- Middle member of a telescopic drive shaft. Datum: top of the spline nut; heights downward.
- Inside: nut 24 × 36 mm with a 3 × 3 × 20 key, a 24 mm circlip above it. Under it a 21 × 6 mm rubber ring, then a 22 × 1.5 mm washer. A 15.7 mm plastic guide slides below, down to 404.5 mm.
- Outside: a sleeve with 20.2 mm bore from 124.5 to 178.5 mm holds two tolerance rings for a 20 mm shaft, and a 3 mm key, centred at 153.5, reaching in to 9.25 mm from the axis, in line with the nut's key.
- In an overload the sleeve slides 78 mm up and 220 down, at 1.2 to 1.5 kN. A snap ring for 20 mm ends the way down.
- Above the sleeve's bore there is a 30.4 mm recess, 51 mm deep.
- Torque: 6 Nm, 18 peak. 200 a year.

This tube is a nut housing on top and a friction shaft below. I turn it from thick drawn 6061 tube, whose 16 mm bore stays as drawn and guides the plastic ring. It is hard anodised, because guide and tolerance rings both rub on it.

The head is 30 mm across and 50 long, so it enters the sleeve's recess. The nut sits between a shoulder and the circlip, with rubber ring and washer in a narrower room below. The nut's keyway is slotted into a run-out groove.

The shank is 20 mm with a 2 mm wall. Beside its keyway it sees 1,500/111 = 14 MPa at 1.5 kN. A total length of 408 mm covers the guide at its lowest.

The outer keyway is 322 mm long for the 298 mm of slip plus the key. It is only 0.8 mm deep, which leaves 1.2 mm of wall. Until the sleeve slides, the rings' grip alone holds 1.2 kN × 10 mm = 12 Nm, and the key takes the rest of a peak. While it slides, the rings hold hardly any torque, and the key may have to take all 18 Nm: 18 Nm / 9.7 mm = 1.9 kN on 0.43 × 17 mm of flank beside the key's chamfer, or about 260 MPa. 6061-T6 yields at 275, so the depth is only just enough, for a rare overload.

CAD program (FreeCAD, mm):

```python
"""Middle tube. Its head holds the spline's nut and the catch, its bore guides the spline's tip, and its shank stands in the upper sleeve.
Z points up from the tube's top face, which is 3.5 above the top of the nut."""

import math

import FreeCAD as App
import Part
from FreeCAD import Vector

LEAD, EDGE = 0.5, 0.3  # lead-in chamfers
SLIP = 0.03
STUB_FILLET = 1
UPPER_SLEEVE_Z = -64
UPPER_SLEEVE_L = 55
SHROUD_DEPTH = 51
SPIGOT_L = 50
SPLINE_NUT_D = 24
SPLINE_NUT_L = 36
MIDDLE_Z, MIDDLE_L, MIDDLE_D, MIDDLE_BORE, MIDDLE_HEAD_D, MIDDLE_HEAD_L = 13, 408, 20, 16, 30, 50
NUT_SINK, NUT_CLIP_GROOVE_D, NUT_CLIP_T = 3.5, 25.2, 1.2  # the nut is bonded in its seat, between a shoulder and a circlip DIN 472 24
KEY_W = 3
KEY_L = 20
NUT_KEYWAY_TOP = 13.3
NUT_KEYWAY_L = 32
RUN_OUT_L = 3
CATCH_ROOM_D = 22.2
CATCH_L = 6
WASHER_T = 1.5
SLIP_KEY_FLOOR = 9.2
SLIP_KEYWAY_W = 3.05
SLIP_OUT = 220
SNAP_GROOVE_D = 19.2
SNAP_T = 1.2
NUT_SEAT = NUT_SINK + SPLINE_NUT_L
CATCH_FLOOR = NUT_SEAT + CATCH_L + WASHER_T
SHAFT_TOP = UPPER_SLEEVE_Z - UPPER_SLEEVE_L
SLIP_KEY_Z, SNAP_Z = SHAFT_TOP - SPIGOT_L / 2, SHAFT_TOP - SPIGOT_L - SLIP_OUT
SLIP_IN = MIDDLE_Z - MIDDLE_HEAD_L - UPPER_SLEEVE_Z + SHROUD_DEPTH


def slot(length, width, floor, z):
    """A slot along Z, centred on z, in the plane y = floor."""
    r, h = width / 2, (length - width) / 2
    a, b = Vector(-r, floor, z - h), Vector(-r, floor, z + h)
    c, d = Vector(r, floor, z + h), Vector(r, floor, z - h)
    return Part.Face(Part.Wire([
        Part.LineSegment(a, b).toShape(),
        Part.Arc(b, Vector(0, floor, z + h + r), c).toShape(),
        Part.LineSegment(c, d).toShape(),
        Part.Arc(d, Vector(0, floor, z - h - r), a).toShape(),
    ]))


NUT_GROOVES = [(NUT_CLIP_GROOVE_D, NUT_CLIP_T + 0.1 - NUT_SINK, -NUT_SINK), (2 * NUT_KEYWAY_TOP + 0.4, -NUT_KEYWAY_L, -NUT_KEYWAY_L - RUN_OUT_L)]  # diameter, from, to
SNAP_GROOVE = (SNAP_Z - MIDDLE_Z, SNAP_Z - MIDDLE_Z - SNAP_T - 0.1)
SLIP_KEYWAY_L, SLIP_KEYWAY_Z = SLIP_IN + SLIP_OUT + KEY_L + 4, SLIP_KEY_Z + (SLIP_IN - SLIP_OUT) / 2 - MIDDLE_Z

root, (top, bottom) = SNAP_GROOVE_D / 2, SNAP_GROOVE
shank_r, head_r, bore_r = MIDDLE_D / 2, MIDDLE_HEAD_D / 2, MIDDLE_BORE / 2
nut_r, catch_r = (SPLINE_NUT_D + SLIP) / 2, CATCH_ROOM_D / 2

# (radius, z) corners, from the fillet under the head, over the top, down the bore and back up the shank
profile = [(shank_r + STUB_FILLET, -MIDDLE_HEAD_L), (head_r - LEAD, -MIDDLE_HEAD_L), (head_r, LEAD - MIDDLE_HEAD_L),
           (head_r, -EDGE), (head_r - EDGE, 0),
           (nut_r + LEAD, 0), (nut_r, -LEAD)]
for groove_d, z0, z1 in NUT_GROOVES:
    profile += [(nut_r, z0), (groove_d / 2, z0), (groove_d / 2, z1), (nut_r, z1)]
profile += [(nut_r, -NUT_SEAT), (catch_r, -NUT_SEAT), (catch_r, -CATCH_FLOOR),
            (bore_r + LEAD, -CATCH_FLOOR), (bore_r, -CATCH_FLOOR - LEAD),
            (bore_r, LEAD - MIDDLE_L), (bore_r + LEAD, -MIDDLE_L),
            (shank_r - 1, -MIDDLE_L), (shank_r, 3 - MIDDLE_L),
            (shank_r, bottom), (root, bottom), (root, top), (shank_r, top),
            (shank_r, -MIDDLE_HEAD_L - STUB_FILLET)]
points = [Vector(r, 0, z) for r, z in profile]
bulge = STUB_FILLET * (1 - math.sqrt(0.5))
stub_fillet = Part.Arc(points[-1], Vector(shank_r + bulge, 0, -MIDDLE_HEAD_L - bulge), points[0]).toShape()
section = Part.Face(Part.Wire(Part.makePolygon(points).Edges + [stub_fillet]))
tube = section.revolve(Vector(0, 0, 0), Vector(0, 0, 1), 360)

nut_keyway = Part.makeBox(KEY_W, NUT_KEYWAY_TOP, NUT_KEYWAY_L, Vector(-KEY_W / 2, 0, -NUT_KEYWAY_L))
slip_keyway = slot(SLIP_KEYWAY_L, SLIP_KEYWAY_W, SLIP_KEY_FLOOR, SLIP_KEYWAY_Z).extrude(Vector(0, KEY_W, 0))
tube = tube.cut(nut_keyway).cut(slip_keyway)

result = tube.removeSplitter()
Part.show(result)
```
